Design the thumb button for a milling motor's spindle lock. All heights are radii from the spindle's axis.

It is pressed onto a knurled steel stud, 4 mm across, that runs from 27.6 to 33 and moves 3.2 mm inward when pushed. Round the stud stands a spring, 8.2 mm outside in 0.6 mm wire, which must find its upper seat at 31. The button slides in an oval opening of the black front cover: 8.9 mm along the spindle by 17.4 mm across at height 26.5, widening outward. The cover has a thumb flat there at 32.6.

The user must still feel the button when it is fully pressed, and it must not stand higher than 38. Dust gets in. 20,000 a year.

To be felt when pressed, the top must stay above 32.6 after 3.2 mm of travel. I put it at 36.5, so 0.7 mm still stands out. The top is crowned about the spindle's axis, and a 1.8 mm round on its edge is kind to the thumb.

The oval measures 8.5 x 17 mm, which leaves 0.2 mm or more all round in the opening. Acetal slides there without grease, even with dust, and gives enough to hold a press fit: the bore is 0.08 mm under the stud.

A spigot about 6.2 mm across reaches down inside the spring and centres it, and it lengthens the grip on the stud. Two blind holes core out the thick ends of the oval, which would otherwise sink. The button is injection moulded and parted at its underside, so no seam crosses the visible top.

The model, in CadQuery:

```python
"""Lock button. An oval cap, crowned like the cover; pressed home, it still stands out of its recess.
x is the height from the spindle's axis, along the stud; z runs along the spindle."""

import cadquery as cq

PLASTIC_FIT = 0.08
BUTTON_W = 8.5
BUTTON_L = 17
BUTTON_TOP = 36.5
BUTTON_EDGE = 1.8
STUD_D = 4
STUD_R = 27.6
PIN_TOP = 33
PAD_R = 24.2
BUTTON_SEAT = 31
BUTTON_CORE = 2.6
LOCK_SPRING = (0.6, 8.2, BUTTON_SEAT - PAD_R)  # wire, outside, fitted length


def turned(*points):
    """The solid of revolution about X with this outline of (x, radius)."""
    return cq.Workplane("XY").polyline(points).close().revolve(360, (0, 0, 0), (1, 0, 0))


def across(x):
    """Sketch plane square to the stud at height x, in (y, z)."""
    return cq.Workplane("YZ", origin=(x, 0, 0))


bore = (STUD_D - PLASTIC_FIT) / 2
draft = 0.2
crown = cq.Workplane("XY").cylinder(BUTTON_L, BUTTON_TOP).rotate((0, 0, 0), (0, 0, 1), 180)
button = (
    across(BUTTON_SEAT)
    .ellipse(BUTTON_L / 2, BUTTON_W / 2)
    .workplane(offset=BUTTON_TOP + 1 - BUTTON_SEAT)
    .ellipse(BUTTON_L / 2 - draft, BUTTON_W / 2 - draft)
    .loft()
    .intersect(crown)
    .faces(">X")
    .edges()
    .fillet(BUTTON_EDGE)
)
button = button.union(
    turned((STUD_R, 0), (STUD_R, 3.1), (BUTTON_SEAT, 3.15), (BUTTON_SEAT, 0))  # spigot inside the spring
)
button = button.cut(
    turned((STUD_R, 0), (STUD_R, bore + 0.1), (STUD_R + 0.8, bore), (PIN_TOP + 1, bore), (PIN_TOP + 1, 0))
)
core_y = (LOCK_SPRING[1] + BUTTON_CORE + 0.4) / 2
cores = (  # cored ends
    across(BUTTON_SEAT)
    .pushPoints([(-core_y, 0), (core_y, 0)])
    .circle(BUTTON_CORE / 2)
    .extrude(PIN_TOP + 1 - BUTTON_SEAT, taper=2)
)

result = button.cut(cores)
```
